The raw cuff edge of a glove's back panel needs finishing, so that it neither frays nor scratches the wrist. The panel is 2 mm faced neoprene. Seen from the wrist, its edge is a flat arch 76 mm wide and 9.5 mm high outside, with 8 mm corners. An air box lies across the top of this edge, with its underside 1 mm above the panel, and nothing may lift it. The cuff stretches each time the glove is put on, and carries no other load. We need 20,000 a year, for indoor use on damp skin.

Tape folded over the edge covers both faces at once. A turned hem would double the 2 mm neoprene and push up the box. The tape is 1 mm thick, which just fills the gap under the box, and it is a stretch tape, so it follows the cuff when that is pulled open.

It covers 6 mm on each face. The row of stitches lies close to the tape's open edge and leaves 4.4 mm of neoprene behind it, enough to keep the thread from tearing out. Past the panel's edge the fold stands out 1 mm and is rounded to a 1 mm radius where it meets the wrist.

The length is about 85 mm round the arch. Folding it warm over a blade sets the crease, so the machinist can slip it onto the edge and sew once through everything.

CAD program (build123d, mm):

```python
"""Back binding. Tape folded over the edge of the cuff, and stitched through along its edges.

The arch lies on its side: x is up, y points out past the panel's edge, and the arch spans toward -z.
The origin is on that edge, in the middle of the neoprene at one foot of the arch.
The flap and inner paths are for the bindings of the two flaps that close the cuff under the wrist; this part does not use them.
"""

import math
from build123d import *

SEAM_LINE = (0.8, 0.15)  # width of a row of stitches, and how deep it draws the tape in
CLOTH = 2
PANEL_FRONT, CUFF_X, SEAM_Z, WRIST = -14, 73, -13, 38  # WRIST: half the width of the cuff
DECK_FROM = 31
CUFF_Z = -3.5
PANEL_ROWS = (  # x, edge at the little finger, edge at the thumb, width of the rounded shoulder; the first and last rows are trimmed off
    (-21, -45, 45, 5), (PANEL_FRONT, -44.5, 45, 5), (-7, -44, 45, 5), (0, -43.5, 45, 5), (7, -43, 44.5, 5), (14, -42.5, 43.5, 5), (20, -41.5, 42, 5.5),
    (26, -39.5, 39.5, 7), *((x, -WRIST, WRIST, 8) for x in range(DECK_FROM, CUFF_X + 7, 6)))
PALM_Z, HEEL_R, HEEL_ANGLE, THENAR_R = -38, 18, 42, 12
FLAP_END = 33
INNER_END = -3
HOOK_T = 1
BINDING_T = 1
BINDING_W = 6


def sin(angle):
    return math.sin(math.radians(angle))


def cos(angle):
    return math.cos(math.radians(angle))


def walk(path):
    """Frames along the middle of a band that starts at the origin toward +x. A step is a length, or (radius, angle) for a bend, toward the frame's z if positive."""
    frames = [Location()]
    for leg in path:
        if isinstance(leg, tuple):
            centre = math.copysign(leg[0], leg[1])
            frames.append(frames[-1] * Pos(0, 0, centre) * Rot(0, -leg[1], 0) * Pos(0, 0, -centre))
        else:
            frames.append(frames[-1] * Pos(leg, 0, 0))
    return frames


def turned(path):
    """The same band seen from its other edge."""
    return [(leg[0], -leg[1]) if isinstance(leg, tuple) else leg for leg in path]


def band_section(path, thickness):
    """The edge of such a band, as a face in the XZ plane."""
    frames = walk(path)
    at = lambda frame, side: tuple(Plane.XZ.to_local_coords((frame * Pos(0, 0, side * thickness / 2)).position))[:2]
    with BuildSketch(Plane.XZ) as section:
        with BuildLine():
            for frame, leg, after in zip(frames, path, frames[1:]):
                for side in (1, -1):
                    if isinstance(leg, tuple):
                        ThreePointArc(at(frame, side), at(frame * walk([(leg[0], leg[1] / 2)])[-1], side), at(after, side))
                    else:
                        Line(at(frame, side), at(after, side))
            for frame in (frames[0], frames[-1]):
                Line(at(frame, 1), at(frame, -1))
        make_face()
    return section.sketch


PALM_R = (SEAM_Z - PALM_Z - HEEL_R * sin(HEEL_ANGLE)) / (1 - sin(HEEL_ANGLE))
PALM_FLAT = WRIST - HEEL_R - (PALM_R - HEEL_R) * cos(HEEL_ANGLE)  # how far the flat under the wrist reaches toward the little finger


def heel(out):
    """The two bends under the little finger's side of the wrist, so far outside the closing flap's outer face."""
    return [(HEEL_R + out, HEEL_ANGLE), (PALM_R + out, 90 - HEEL_ANGLE)]


FLAP_PATH = [*heel(-CLOTH / 2), PALM_FLAT + FLAP_END]
INNER_Z = PALM_Z + CLOTH + 2 * HOOK_T  # the inner flap's outside, under the wrist
INNER_PATH = [SEAM_Z - INNER_Z - THENAR_R, (THENAR_R - CLOTH / 2, -90), WRIST - THENAR_R - INNER_END]
CUFF_R = PANEL_ROWS[-1][3]
BINDING_PATHS = {"Back binding": [CUFF_Z - SEAM_Z - CUFF_R, (CUFF_R - CLOTH / 2, -90), 2 * (WRIST - CUFF_R), (CUFF_R - CLOTH / 2, -90), CUFF_Z - SEAM_Z - CUFF_R],
                 "Flap binding": turned(FLAP_PATH), "Inner binding": turned(INNER_PATH)}
name = "Back binding"

path, (seam_w, seam_depth) = BINDING_PATHS[name], SEAM_LINE
with BuildPart() as binding:
    extrude(band_section(path, CLOTH + 2 * BINDING_T).moved(Pos(0, BINDING_T, 0)), amount=BINDING_W + BINDING_T, dir=(0, -1, 0))
    fillet(binding.edges().group_by(Axis.Y)[-1].filter_by(lambda e: abs(e.length - CLOTH - 2 * BINDING_T) > 0.01), BINDING_T)
    for thickness, mode in ((CLOTH + 3 * BINDING_T, Mode.SUBTRACT), (CLOTH + 2 * (BINDING_T - seam_depth), Mode.ADD)):
        extrude(band_section(path, thickness).moved(Pos(0, seam_w - BINDING_W, 0)), amount=seam_w, dir=(0, 1, 0), mode=mode)
    extrude(band_section(path, CLOTH), amount=BINDING_W, dir=(0, -1, 0), mode=Mode.SUBTRACT)

result = binding.part
```
